- Where a motor coil turns round the end of its steel tooth, this part keeps the wire off the steel and stops the turns from spreading.
- Datum: end face of the steel, z outward; y is the distance from the motor axis.
- Tooth: 4.4 mm wide; its shoe ends at y 15.7 and the yoke begins at y 24.
- Slot films along both sides of the tooth and over the shoe stand 0.5 mm out of the steel.
- Coil: y 15.95 to 23.9, seven layers, 2.9 mm high over the tooth's end. It needs 0.5 mm of potting resin over it.
- At one end of the motor a flat circuit board, 32 to 52 mm across, rests on twelve of these parts.
- The next tooth stands 30° away, and its coil must stay clear.
- Winding at about 112 °C, wire of class 155 °C, hot epoxy potting.
- 4.8 million a year, the same part at both ends of the motor.

PPS-GF40 stands the winding's heat and the potting, and stays stiff in thin flanges. It is injection moulded.

A saddle 4.3 mm wide and 0.8 mm high lies on the tooth between the two films, with its upper edges rounded for the wire. Two flanges hold the end turns. Both rise to 4.2 mm: 0.8 for the saddle, 2.9 for the coil and 0.5 for resin. The circuit board can then rest on the outer flanges without touching wire.

The inner flange is 0.8 mm thick. Its wings start 0.6 mm above the steel, which clears the films by 0.1 mm. The outer flange is 1.1 mm thick and reaches down to the yoke.

Their widths, about 7.8 and 12.5 mm, follow the 30° spacing and leave a gap to the next tooth's part. The flanges have 0.5° of draft.

The model, in build123d:

```python
"""Insulator. A saddle on the tooth's end, between the liners' ends, and two flanges that hold the end turns."""

import math
from build123d import *

TEETH = 12
TOOTH_W = 4.4
YOKE_AT = 24
FILM = 0.125
FILM_OUT = 0.5
SADDLE, OUTER_FLANGE_T, FLANGE_DRAFT, INSULATOR_PLAY = 0.8, 1.1, 0.5, 0.1
COIL_BUILD = 2.9
COIL_COVER = 0.5
END_ROOM = SADDLE + COIL_BUILD + COIL_COVER  # height of the insulator's flanges
COIL_FROM, COIL_TO, COIL_GAP = 15.95, YOKE_AT - FILM, 0.31
HALF_SLOT = 180 / TEETH


def tan(degrees):
    return math.tan(math.radians(degrees))


def level(z):
    return Plane.XY.offset(z)


def slot_edge(y):
    """Half the width that one tooth's winding may take at the height y."""
    return y * tan(HALF_SLOT) - COIL_GAP / 2


INNER_FLANGE_FROM, OUTER_FLANGE_FROM, WINGS_FROM = COIL_FROM - SADDLE, YOKE_AT + INSULATOR_PLAY, FILM_OUT + INSULATOR_PLAY

with BuildPart() as insulator:
    with Locations((0, INNER_FLANGE_FROM)):
        Box(TOOTH_W - INSULATOR_PLAY, OUTER_FLANGE_FROM - INNER_FLANGE_FROM + 0.5, SADDLE, align=(Align.CENTER, Align.MIN, Align.MIN))
    fillet(insulator.edges().filter_by(Axis.Y).group_by(Axis.Z)[-1], SADDLE - WINGS_FROM)
    with BuildSketch(level(WINGS_FROM)) as flanges:
        with Locations((0, INNER_FLANGE_FROM)):
            Rectangle(2 * slot_edge(INNER_FLANGE_FROM), SADDLE, align=(Align.CENTER, Align.MIN))
        with Locations((0, OUTER_FLANGE_FROM)):
            Rectangle(2 * slot_edge(COIL_TO), OUTER_FLANGE_T, align=(Align.CENTER, Align.MIN))
    extrude(amount=END_ROOM - WINGS_FROM, taper=FLANGE_DRAFT)
    extrude(flanges.sketch.faces().sort_by(Axis.Y)[-1], amount=WINGS_FROM, dir=(0, 0, -1))

result = insulator.part
```
